Eight of these per drone, 1,200 a year, hold the fixed magnets that pull the hatches onto their seals.

Take the centre of the magnet's top face as datum. The magnet is a disc 8 mm in diameter and 3 mm thick, and its top must be bare, because the hatch's magnet lands on it. A vertical plywood wall, 3 mm thick, has its near face 6 mm to one side. It has a slot 8.2 mm wide that reaches from 4.1 to 8.3 mm below the datum. Equipment is lifted past on the other side, so stay within 6 mm of the datum there.

The pull is straight up, at most 15 N, each time a hatch is opened.

The pull acts 6 mm from the wall, so the bracket is a small cantilever that has to resist 15 x 6 = 90 N·mm. A tenon through the wall's slot does that better than a glued face alone. It is 8 mm wide, 4 mm high and as long as the wall is thick. At its root the stress is about 4 MPa, which is low for PA12.

The tenon sits below the magnet's pocket, and a sloping web joins the two, so there is no thin neck. The pocket is 8.2 mm across and 3 mm deep, which brings the magnet flush, and has a 1.2 mm floor. Around it is a 1.3 mm wall, rounded on the side where equipment passes; it reaches 5.4 mm from the datum.

Powder printing makes the pocket, web and tenon in one piece without a mould, and many fit in one build.

The part in FreeCAD (millimetres):

```python
"""Magnet bracket. Its tenon is bonded into the bay wall."""

import math
import FreeCAD as App
import Part
from FreeCAD import Vector

BAY_X = 108
MAGNET_D = 8
MAGNET_T = 3
MAGNET_X = 102
TENON = (8, 4)
PLY = 3


def bore(start, depth, d, lead=0.4):
    """A hole with a lead-in at its mouth."""
    down = Vector(0, 0, -1)
    hole = Part.makeCylinder(d / 2, depth, start, down)
    mouth = Part.makeCone(d / 2 + lead + 0.1, d / 2, lead + 0.1, start - down * 0.1, down)
    return hole.fuse(mouth)


r, wall, low = MAGNET_D / 2 + 1.4, BAY_X - MAGNET_X, -MAGNET_T - 1.2

corner = r - 0.1
c = corner - r
m = c - corner * math.cos(math.pi / 4)
outline = Part.Wire([
    Part.LineSegment(Vector(c, -r, low), Vector(wall, -r, low)).toShape(),
    Part.LineSegment(Vector(wall, -r, low), Vector(wall, r, low)).toShape(),
    Part.LineSegment(Vector(wall, r, low), Vector(c, r, low)).toShape(),
    Part.Arc(Vector(c, r, low), Vector(m, -m, low), Vector(-r, -c, low)).toShape(),
    Part.LineSegment(Vector(-r, -c, low), Vector(-r, c, low)).toShape(),
    Part.Arc(Vector(-r, c, low), Vector(m, m, low), Vector(c, -r, low)).toShape(),
])
plate = Part.Face(outline).extrude(Vector(0, 0, -low))

y = -TENON[0] / 2
profile = Part.makePolygon([
    Vector(0, y, low),
    Vector(wall, y, low - TENON[1]),
    Vector(wall + PLY, y, low - TENON[1]),
    Vector(wall + PLY, y, low),
    Vector(0, y, low),
])
tenon = Part.Face(profile).extrude(Vector(0, TENON[0], 0))

bracket = plate.fuse(tenon).removeSplitter()
bracket = bracket.cut(bore(Vector(0, 0, 0), MAGNET_T, MAGNET_D + 0.2, lead=0.2))

result = bracket.removeSplitter()
Part.show(result)
```
